Insulate the copper in a motor's stator slots from the iron. The winding runs from a 325 V link at up to 120 °C, and a cut-out stops it at 145 °C.

There are 18 slots in a 45 mm stack. Measured from the motor's axis, a slot runs from 21 to 30.8 mm. It widens from 3.75 to 7.2 mm, with 1.5 mm radii at the floor and 0.3 mm radii at the top. Its mouth toward the bore is closed by a separate wedge, which slips in along the inside of your part. The coil's straight sides are 51 mm long, and 54 turns of 0.63 mm wire must still fit. Everything is soaked in resin afterwards. With 1,500 motors a year, that makes 27,000 pieces.

The slot has to stay open while the coil is drawn in, so the liner is a U: it covers the floor and both flanks and leaves the top to the wedge. It is 0.25 mm PET film faced with aramid, cut on a steel-rule die and folded hot over a form. That thickness insulates well and takes little of the slot from the wire. The laminate is rated for 155 °C, above the 145 °C of the cut-out.

The folds follow the slot's 1.5 mm floor radii, so the film lies against the iron. The legs end 21.3 mm from the axis, where the slot's top corners begin to curve.

The liner is 50 mm long and stands 2.5 mm out of the stack at each end. That keeps the wire off the sharp edges of the end sheets, and it stays within the coil's straight part.

CAD program (FreeCAD, mm):

```python
"""Slot liner."""

from math import cos, radians, sin, tan
import FreeCAD as App
import Part
from FreeCAD import Vector

SLOTS, TOOTH_W = 18, 3.6
SLOT_TOP = 21
SLOT_FLOOR = 30.8
SLOT_TOP_R, SLOT_FLOOR_R = 0.3, 1.5
LINER_T, LINER_TIP, LINER_L = 0.25, SLOT_TOP + SLOT_TOP_R, 50
SLOT_PITCH = 360 / SLOTS


def slot_half_width(x, inset=0):
    """The teeth have parallel flanks."""
    half_pitch = radians(SLOT_PITCH / 2)
    return x * tan(half_pitch) - (TOOTH_W / 2 + inset) / cos(half_pitch)


def slot_outline(top, inset):
    """The slot that lies along +x, from x = top to its floor, less a lining."""
    floor = SLOT_FLOOR - inset
    r = SLOT_FLOOR_R - inset
    # The centre of a floor corner lies r inside both the floor and the flank
    cx = floor - r
    cy = slot_half_width(cx, inset + r)
    flank_angle = 90 + SLOT_PITCH / 2

    def corner_point(angle, side):
        a = radians(angle)
        return Vector(cx + r * cos(a), side * (cy + r * sin(a)), -LINER_L / 2)

    top_low = Vector(top, -slot_half_width(top, inset), -LINER_L / 2)
    top_high = Vector(top, slot_half_width(top, inset), -LINER_L / 2)
    low = [corner_point(a, -1) for a in (flank_angle, flank_angle / 2, 0)]
    high = [corner_point(a, 1) for a in (0, flank_angle / 2, flank_angle)]
    edges = [
        Part.LineSegment(top_low, low[0]).toShape(),
        Part.Arc(*low).toShape(),
        Part.LineSegment(low[2], high[0]).toShape(),
        Part.Arc(*high).toShape(),
        Part.LineSegment(high[2], top_high).toShape(),
        Part.LineSegment(top_high, top_low).toShape(),
    ]
    return Part.Face(Part.Wire(edges))


liner = slot_outline(LINER_TIP, 0).extrude(Vector(0, 0, LINER_L))
liner = liner.cut(slot_outline(LINER_TIP - 1, LINER_T).extrude(Vector(0, 0, LINER_L)))

result = liner
Part.show(result)
```
